Where a robot arm's foot comes up through a cart's deck, the opening and the foot's bolts need a cover. It also clamps the deck down.

Take the arm's axis on the deck's top as the origin.
- The deck's opening is Ø151 there, and the bolt heads stay 1.5 mm below the deck's top. A fixed column of Ø116 rises through the cover.
- Fourteen M3 countersunk screws, 25 mm long, pass the cover and 14 mm of deck into a tapped plate. They stand at X ±78 with Y 40, 104 and 168, and on two arcs of radius 81 about (0, 0) and (0, 208), at 24° and 72° either side of the long axis.
- A deck seam runs along X 124 and must stay free.
- On the other side the deck's top is flat as far as X -87.9, where an 8 mm rounding begins. The flat's corners there have a radius of 113.4, about (25.5, 5) and (25.5, 215).

Saline and disinfectant get on it, and mains-powered units stand in the cart below. Thirty a year.

The deck under this cover is flat, but for the last 2 mm along X -90, where it rounds away by up to 0.3 mm, and the last 2.5 mm at the deck's corner near Y -17, where it does so by 0.4 mm. So a flat sheet will do and no former is needed. I rout it from 5 mm ABS, since a laser melts the edge and makes fumes with hydrogen cyanide in them. ABS stands up to water and wiping, but alcohol in a disinfectant can craze it where a tight screw head strains it, so the screws are only drawn snug.

The screw pattern suggests the outline: an oval 180 mm wide and 388 mm long. It overlaps the Ø151 opening by 14.5 mm and stays 34 mm clear of the seam. The column's hole is Ø117, which leaves 0.5 mm all round.

At 5 mm the sheet takes the whole countersunk head, and the 25 mm screws still reach 6 mm into the plate. A 3 mm bevel, routed round the top, lowers the sharp step on the deck from 5 mm to 2 mm. Between the bevel and the nearest screw heads 2.6 mm of flat face remains.

Left dry, the cover would let liquid through the 0.5 mm round the column, under the rim and down the screw holes, to the foot's bolts and the units below. So I lay it on a 3 mm bead of polyurethane sealant just outside the screws, and wipe off what presses out at the rim. Each screw gets sealant under its head too. Round the column, 0.5 mm is too narrow to fill reliably, so the cutter that bevels the rim also takes 3 mm off the top edge of the hole. That leaves a groove 3.5 mm wide at the top, which is filled with the same sealant and wiped flush with the cover's top; the narrow gap in the 2 mm below keeps it from dropping through. Whoever needs the foot's bolts again has to cut the sealant and lay it anew.

CAD program (CadQuery, mm):

```python
"""Seat cover."""

import math
import cadquery as cq

LARGE_R = 58
SEAT_R = 90
SEAT_LENGTH = 208
SEAT_THICK = 5
SEAT_SCREW_PITCH = 64
SEAT_SCREW_SIDE = 78
SEAT_SCREW_R = 81
SEAT_SCREW_ARC = 48
SEAT_SCREWS = [(side * SEAT_SCREW_SIDE, SEAT_LENGTH / 2 + k * SEAT_SCREW_PITCH) for side in (-1, 1) for k in (-1, 0, 1)] + [
    (SEAT_SCREW_R * math.sin(turned), SEAT_LENGTH / 2 + end * (SEAT_LENGTH / 2 + SEAT_SCREW_R * math.cos(turned)))
    for end in (-1, 1) for turned in [math.radians((k - 1.5) * SEAT_SCREW_ARC) for k in range(4)]]
CLEAR = {2.5: 2.9, 3: 3.4, 4: 4.5, 5: 5.5, 6: 6.6, 8: 8.5}
SUNK_HEAD = 6.72  # ISO 10642 M3

SEAT_EDGE = 3  # bevel of the rim, and of the column's hole, where it makes a groove for sealant


result = (
    cq.Workplane("XY")
    .center(0, SEAT_LENGTH / 2)
    .slot2D(SEAT_LENGTH + 2 * SEAT_R, 2 * SEAT_R, 90)
    .extrude(SEAT_THICK)
    .faces(">Z").edges().chamfer(SEAT_EDGE)
    .faces(">Z").workplane(origin=(0, 0, 0))
    .pushPoints(SEAT_SCREWS)
    .cskHole(CLEAR[3], SUNK_HEAD, 90)
    .faces(">Z").workplane(origin=(0, 0, 0))
    .cskHole(2 * LARGE_R + 1, 2 * (LARGE_R + SEAT_EDGE) + 1, 90)
)
```
